- Task: separates a keyboard drawer from live electrical gear below and behind it, so that nobody who reaches into the open drawer can touch a wire.
- Datum: underside of the drawer's room, on the cabinet's middle line, at the room's front.
- Cabinet sides: steel sheet, 567 apart.
- Shelf above: its underside lies 155 above the datum and closes the room on top, from 86.5 behind the datum to the rear.
- Lintel: a fixed sheet, 120 above the datum, closes the top in front of the shelf.
- Depth available: 390.5 from the datum to the rear.
- Drawer: its tray's underside runs 25 above the datum, and its rear end stops 368 behind it. Its runners' supports begin 26 above the datum, along both sides.
- Keyboard cable: 4 thick, passes to the rear through a snap-in bush for a 32 mm hole in 2 mm sheet, 170 left of the middle and 132 up. The bush's bore is 25.
- Fixed for good and earthed through the cabinet.
- 40 a year.

Two sides of the drawer's room are open to live parts: the floor and the rear. One folded sheet closes both, so there is no seam between them for a finger or a loose wire.

The blank is 2 mm DC01, laser cut and folded up at all four edges. Three edges are flanges of 15, which stay well below the runners' supports. They stiffen the floor, and those at the sides are welded to the cabinet, which also earths it. The fourth edge is carried up to 155 and becomes the rear wall, reaching the shelf.

The outside measures 567 x 390.5, so it fills the room; only slits of 4 are left beside the rear wall, too narrow for a finger. The floor's top lies 23 under the tray, and the rear wall stands about 20 behind it. The only hole is the 32 mm one for the cable's bush, and 2 mm is the thickness that the bush snaps into.

The brief's bush would miss the task: its bore of 25 round a cable of 4 lets a finger through the rear wall. So the bush's designer is asked for a solid rubber one instead, grooved for the same 32 mm hole and 2 mm sheet, with a hole of 4 for the cable and one slit from there to its rim. The plug goes through the bare 32 mm hole first; then the bush is laid round the cable and pressed in, and the wall holds its slit shut. The housing's hole suits it as it is. Until that bush is in, a finger can still pass, and the cabinet stays off the mains.

The part in OpenSCAD (millimetres):

```openscad
// Drawer housing. Floor and rear wall: with shelf and lintel, it shuts the drawer off from all that is live
// Origin: the middle of the floor's underside, 195.25 behind the brief's datum; y points to the rear and z up.

$fn = 96;

CAB_W = 570;
CAB_T = 1.5;
FACE_T = 2;
SHELF_Z = 1125;
DRAWER_ROOM_YS = [FACE_T + CAB_T, 394];
DRAWER_FLOOR_Z = 968;
DRAWER_ROOM_FLANGE = 15;
DRAWER_GROMMET_AT = [-170, 1100];  // x, z
GROMMET_D = 32;  // for a solid bush, slit for the cable; an open bore of 25 would let a finger through

CAB_INSIDE = CAB_W - 2 * CAB_T;

t = FACE_T;
length = DRAWER_ROOM_YS[1] - DRAWER_ROOM_YS[0];
high = SHELF_Z - FACE_T - DRAWER_FLOOR_Z;
eps = 0.01;

function arc(centre, r, from, to, steps = $fn / 4) =
    [for (i = [0:steps])
        let (angle = from + (to - from) * i / steps)
        centre + r * [cos(angle), sin(angle)]];

// Sheet folded to a U: the web's outside lies on y = 0 and the legs rise along y.
module channel(width, depth, t, r, span) {
    a = width / 2;
    b = a - t;
    bend = [b - r, t + r];
    bend_left = [-bend[0], bend[1]];

    linear_extrude(span, center = true)
        polygon(concat(
            [[-a, depth]],
            arc(bend_left, r + t, 180, 270),
            arc(bend, r + t, 270, 360),
            [[a, depth], [b, depth]],
            arc(bend, r, 360, 270),
            arc(bend_left, r, 270, 180),
            [[-b, depth]]
        ));
}

// Sheet with four edges folded up at a radius of one thickness; its outside lies on z = 0.
module pan(length, width, depth, t) {
    rotate([90, 0, 0])
        channel(length, depth, t, t, width - 4 * t);
    rotate([90, 0, 90])
        channel(width, depth, t, t, length - 4 * t);
}

module rear_wall() {
    wall = CAB_INSIDE - 4 * t;
    translate([-wall / 2, length / 2 - t, DRAWER_ROOM_FLANGE - eps])
        cube([wall, t, high - DRAWER_ROOM_FLANGE + eps]);
}

difference() {
    union() {
        pan(CAB_INSIDE, length, DRAWER_ROOM_FLANGE, t);
        rear_wall();
    }
    translate([DRAWER_GROMMET_AT[0], length / 2 + eps, DRAWER_GROMMET_AT[1] - DRAWER_FLOOR_Z])
        rotate([90, 0, 0])
            cylinder(d = GROMMET_D, h = t + 2 * eps);
}
```
